A cooler's fan blows cabinet air down behind an evaporator, whose face is 392 x 300 mm, and forward through it. A steel plate closes the space above the coil but ends short of the case at both sides, and air would slip down there without being cooled. One piece per side closes the gap.

- Gap in plan: from the plate's end at x 233 to the case side at x 252.8, and from the front lip's bend at y 14.4 to the coil rail at y 88 (mm, from the unit's middle and front)
- Plate's upper face: z 692.2; free space above and below
- Left and right gaps are equal, but on the left the plate's end is also notched, 20 mm deep and 24 mm wide with its middle at y 70.7, for the 16 mm suction header, which stands from x -233 to -217
- Load: only the fan's pressure
- Moist air
- The coil is already in place when the piece goes in
- 4,000 a year

Both gaps together are 29 cm², about 2.5% of a coil face of 392 x 300 mm, and air would take them readily as there are no fins in the way. A folded sheet piece would need screws and still leave slits, so I use foam.

The block fills the gap's outline, 19.8 x 73.6 mm. On the left it ends at the suction header and leaves the rest of the notch open, about 2.2 cm² or 0.2% of the coil face; I accept that loss. It is 12 mm thick, although the plate beside it is only 1.2 mm. The thickness gives it a stable edge and a glue face of nearly 9 cm² on the case side.

Closed-cell EPDM stands the moisture. The adhesive has to lie on the case side, so the block is cut with a knife from adhesive-backed sheet 20 mm thick, as a plain rectangle of 73.6 x 12 mm; the sheet's thickness becomes the block's width, and the foam gives by the odd 0.2 mm. It can be pressed in from above after the coil. Being symmetrical, the same piece fits left and right.

CAD program (FreeCAD, mm):

```python
"""Side block. A foam baffle between the evaporator's top and the side of the case.

Drawn from its own corner, as it lies on the right: x = 0 is the plate's end, y = 0 the lip's bend,
and z = 0 the block's underside, 12 mm below the plate's upper face.
"""

import FreeCAD as App
import Part
from FreeCAD import Vector

SHEET = 1.2  # every bend has an inside radius of one thickness
FOLD = 2 * SHEET
WIDTH = 508
HALF = WIDTH / 2
INNER = HALF - SHEET
FRONT = 12
LIP = 20
OPENING = HALF - LIP
BLOCK_T = 12
EVAP_BACK = 88
EVAP_REACH = OPENING - 1


result = Part.makeBox(INNER - EVAP_REACH, EVAP_BACK - FRONT - FOLD, BLOCK_T)
Part.show(result)
```
